- Holds a small circuit board inside a cargo hook, and the soft polyurethane that is poured over it. Rain runs through this hook, so the board must be fully buried.
- Board: 62 × 30 × 1.6 mm, with 3.2 mm holes 54 mm apart on its long middle line. Parts on its outer face stand up to 3.7 mm high.
- It mounts on a flat steel plate with two M3 threads under those holes. The same screws should hold board and tray.
- Leads leave over the open side, except the aerial's, which is 1.1 mm thick. It leaves through one short end, 6.7 mm above the plate and 10.5 mm off the long middle line: below this line, as seen from the open side with that end at the right.
- Room: a pocket 66 mm long, 34.4 wide and 13.1 deep from the plate. It is deeper where the other leads cross the tray's rim.
- No load but its own weight and the hook's knocks.
- -20 to 40 °C.
- 2,000 a year.

The pocket leaves little round the board, so the tray is a thin-walled cup: 64.8 × 33 × 12.5 mm, with 1 mm walls and a 1.2 mm floor. That leaves about 0.6 mm to the pocket all round and 0.3 to 0.5 mm between board and wall.

Two posts with 3.4 mm holes rise to 4 mm above the steel plate. They lift the board so that compound flows under it and covers the solder joints. An M3 screw through board and post clamps both to the steel plate, and no other fixing is needed. The tallest parts end 9.3 mm above the plate, so the compound covers them by about 3 mm when the tray is full.

The aerial's lead leaves through a 1.3 mm hole in the end wall at +x, at y = -10.5 and z = 6.7. It can't cross the rim as the other leads do: the 0.6 mm between rim and pocket at this end would crush a lead of 1.1 mm. The hole is drilled after moulding. The lead's free end is threaded out through it from inside, and a drop of hot glue shuts it round the lead before the compound is poured.

ASA moulds well in such thin walls and keeps its shape when damp. The cup draws straight off its core with half a degree of draft, so the tool needs no slides.

The part in CadQuery (millimetres):

```python
"""Hook tray. Its floor lies on the hook's plate."""

import cadquery as cq

CLEAR = {3: 3.4, 4: 4.5, 5: 5.5, 6: 6.6, 8: 9.0}

HOOK_BOARD_HOLES = 54
HOOK_STANDOFF = 4
HOOK_TRAY = (64.8, 33, 12.5)
AERIAL_AT, AERIAL_HOLE = (-10.5, 6.7), 1.3  # where the aerial's lead leaves the end wall: y, and height above the plate


def tray_plan(wall):
    x, y = HOOK_TRAY[0] - 2 * wall, HOOK_TRAY[1] - 2 * wall
    return cq.Sketch().rect(x, y).vertices().fillet(2 - wall)


TRAY_POSTS = [(s * HOOK_BOARD_HOLES / 2, 0) for s in (1, -1)]

rim = cq.Workplane("XY", origin=(0, 0, HOOK_TRAY[2]))
cavity = rim.placeSketch(tray_plan(1)).extrude(1.2 - HOOK_TRAY[2], taper=0.5)
posts = cq.Workplane("XY").pushPoints(TRAY_POSTS).circle(6 / 2).extrude(HOOK_STANDOFF, taper=1)
bores = cq.Workplane("XY").pushPoints(TRAY_POSTS).circle(CLEAR[3] / 2).extrude(HOOK_STANDOFF, taper=1)
aerial_hole = (
    cq.Workplane("YZ", origin=(HOOK_TRAY[0] / 2, 0, 0))
    .center(*AERIAL_AT)
    .circle(AERIAL_HOLE / 2)
    .extrude(-2)
)

tray = (
    rim.placeSketch(tray_plan(0))
    .extrude(-HOOK_TRAY[2], taper=0.5)
    .cut(cavity)
    .union(posts)
    .cut(bores)
    .cut(aerial_hole)  # drilled after moulding
)

result = tray
```
